The last link of a robot arm must end in a tool flange to ISO 9409-1-50-4-M6, 52.5 mm from the face of the hub that turns it. That hub has a 67 mm spigot with an O-ring that seals in the link's bore, and three 3 mm dowels on a 72 mm circle at 45, 165 and 300°. A clamp holds the link by a flange 82 mm across and 5 mm thick, with a neck 77 mm across and 4 mm long behind it; the arm's outside there is 100 mm. The link also houses a 66 mm circuit board with two screws on a 56 mm circle, and two M8 × 0.5 cable sockets, 60° apart and 19.5 mm from the hub's face. Expect 120 N m of twist and 71 N m of bending, dust and splashes. We build 120 arms a year.

Nearly every surface is round about one axis, so the head is turned from 6061 and then drilled and tapped. It is painted with the tool flange masked, and so are the socket seats, all holes and the whole hub's end, from the bore round to the neck. The clamp holds by friction between bare, dry faces, and the hub's spigot and O-ring need a clean bore.

The hub's end has a 67 mm bore that also forms the room for the board. The neck behind the clamped flange is the thinnest section, with 5 mm of wall. It sees about 3 MPa in shear and 4 MPa in bending.

From 100 mm the outside tapers to 78 mm, then steps to the standard 63 mm rim. The floor under the board lies 16 mm from the tool face. That gives the four M6 threads 10 mm of depth without breaking into the sealed room, and still leaves 10 mm behind the 31.5 mm recess. An 8 mm deep reamed hole takes the flange's dowel.

Each cable socket gets a 12.5 mm flat seat, cut into the taper, for its seal. About 10 mm of wall remains there for the thread.

CAD program (CadQuery, mm):

```python
"""Tool head. Ends in the tool flange, ISO 9409-1-50-4-M6, and houses the tool board.

z = 0 is the joint's seam. The hub's face lies at z = -7.5, and the tool face at z = -60.
"""

import math
from itertools import accumulate
import cadquery as cq

WRIST = 121  # wrist centre to the tool flange
J6_SEAM = 61
SEAM_GAP = 1
FLANGE_D, FLANGE_PCD, FLANGE_RECESS, FLANGE_PIN = 63, 50, 31.5, 6  # ISO 9409-1-50-4-M6
FLANGE_PIN_DEPTH = 8
HEAD_LENGTH, HEAD_FLOOR = WRIST - J6_SEAM, -44
HEAD_SOCKET_Z, HEAD_SOCKET_SEAT = -27, 88
TOOL_BOARD_PCD = 56
DOWEL_PLAY = 0.15  # round the dowels that only clock a piece which its spigot centres
PITCH = {3: 0.5, 6: 1}

# J6's drive, size 20
OD, SPIGOT, WAIST, RIDGE = 100, 67, 77, 82
COUPLING, HUB_DOWEL = (3, 3.5, 5, 3.5), (3, 10)
CLAMP_PLAY = 0.5  # room for the clamp to draw in
Z_CONE, Z_FACE, Z_HEEL, Z_CLAMP = (-SEAM_GAP - run for run in accumulate(COUPLING))  # clamp's lip, hub's flange, link's flange, clamp's lip
Z_LINK = Z_CLAMP - CLAMP_PLAY
HUB_DOWELS = (45, 165, 300)  # degrees: a link fits its hub one way


def tan(degrees):
    return math.tan(math.radians(degrees))


def turned(*corners):
    """A turned piece, from the corners of its half section: (diameter, z) or (diameter, z, chamfer)."""
    spots, points = [cq.Vector(c[0] / 2, c[1]) for c in corners], []
    for k, (corner, spot) in enumerate(zip(corners, spots)):
        sides = (spots[k - 1], spots[(k + 1) % len(spots)])
        points += [spot + (side - spot).normalized() * corner[2] for side in sides] if corner[2:] else [spot]
    return cq.Workplane("XZ").polyline([(p.x, p.y) for p in points]).close().revolve(360, (0, 0, 0), (0, 1, 0))


def holes(places, *corners):
    """One hole of the given half section at each place."""
    tool = turned(*corners).val()
    return places.eachpoint(lambda place: tool.moved(place), True)


def drilled(places, d, depth):
    return holes(places, (0, 0), (d, 0), (d, -depth), (0, -depth - d / 2 * tan(31)))


def tapped(places, m, depth):
    """Blind threads; the tap drill goes two and a half pitches further."""
    core, floor = round(m - PITCH[m] + 0.01, 1), depth + 2.5 * PITCH[m]
    return holes(places, (0, 0), (m, 0), (m, -depth), (core, -depth), (core, -floor), (0, -floor - core / 2 * tan(31)))


face = -HEAD_LENGTH
tool_face = cq.Plane(origin=(0, 0, face), xDir=(1, 0, 0), normal=(0, 0, -1))

head = turned(
    # the flange by which the head is clamped to the hub
    (SPIGOT, Z_FACE, 0.5), (RIDGE, Z_FACE), (RIDGE, Z_HEEL), (WAIST, Z_HEEL), (WAIST, Z_LINK), (OD, Z_LINK),
    # the outside, the tool flange and the socket for the board
    (OD, Z_LINK - 1), (78, face + 7, 2), (FLANGE_D, face + 7), (FLANGE_D, face, 0.5), (FLANGE_RECESS, face, 0.5),
    (FLANGE_RECESS, face + 6), (0, face + 6), (0, HEAD_FLOOR), (SPIGOT, HEAD_FLOOR))

# The dowels between the hub and the head, on their common face
dowel_r = (SPIGOT + WAIST) / 4
dowels = [(dowel_r * math.cos(math.radians(a)), dowel_r * math.sin(math.radians(a))) for a in HUB_DOWELS]
head = head.cut(drilled(cq.Workplane("XY", origin=(0, 0, Z_FACE)).pushPoints(dowels), HUB_DOWEL[0] + DOWEL_PLAY, HUB_DOWEL[1] / 2 + 1))

head = head.cut(tapped(cq.Workplane(tool_face).polarArray(FLANGE_PCD / 2, 45, 360, 4), 6, 10))
head = head.cut(drilled(cq.Workplane(tool_face).pushPoints([(FLANGE_PCD / 2, 0)]), FLANGE_PIN, FLANGE_PIN_DEPTH))  # reamed
head = head.cut(tapped(cq.Workplane("XY", origin=(0, 0, HEAD_FLOOR)).polarArray(TOOL_BOARD_PCD / 2, 90, 360, 2), 3, 6))

# Tool sockets, M8 x 0.5
seat = cq.Workplane("YZ", origin=(HEAD_SOCKET_SEAT / 2, 0, HEAD_SOCKET_Z))
socket = seat.circle(12.5 / 2).extrude(6).union(seat.circle(8 / 2).extrude(-13))
for angle in (-30, 30):
    head = head.cut(socket.rotate((0, 0, 0), (0, 0, 1), angle))

result = head
```
